Two power converters in each server step 54 V down to 12 V. The busier one delivers about 1,600 W and turns some 40 W into heat. Its top face may reach 110 °C.

One sink must suit both places:
- Converter top: flat, 58.4 × 36.8 mm, without screw holes
- Air: along the 36.8 mm side, about 4 m/s, at up to 45 °C
- Room above the converter's top: 29 mm to the underside of a circuit board, whose solder joints stand down by 2 to 3 mm

That makes 8,000 sinks a year.

With no holes to screw into, the sink has to be light enough to hang on thermal adhesive, and its whole underside has to touch. I use an aluminium 6063 extrusion, sawn to 36.8 mm, so that it covers the converter's top exactly and needs no further machining.

The fins run along the short side, with the air. Twelve of them, 1.4 mm thick at 5 mm pitch, stand 19.5 mm high on a 2.5 mm base. The gaps of 3.6 mm are 5.4 times as deep as they are wide, which an extrusion die can hold.

The surface is about 0.019 m². At 40 W/m²K, 40 W raises it by 40 / (40 × 0.019) = 53 K, to about 98 °C. The adhesive, taken as 0.2 mm thick at 1 W/mK, adds 40 × 0.0002 / (1 × 0.00215) = 4 K, so the converter's top reaches about 102 °C. That is 8 K below the limit; the air speed is an estimate, so this needs a test.

At 22 mm high the sink leaves 7 mm under the board, clear of its solder joints.

The model, in CadQuery:

```python
"""Converter sink."""

import cadquery as cq

BRICK = (58.4, 36.8, 12.7)

l, w, _ = BRICK
sink = (
    cq.Workplane("XY")
    .rect(l, w)
    .extrude(2.5)
    .union(
        cq.Workplane("XY", origin=(0, 0, 2.5))
        .rarray(5, 1, 12, 1)
        .rect(1.4, w)
        .extrude(22 - 2.5)
    )
)

result = sink
```
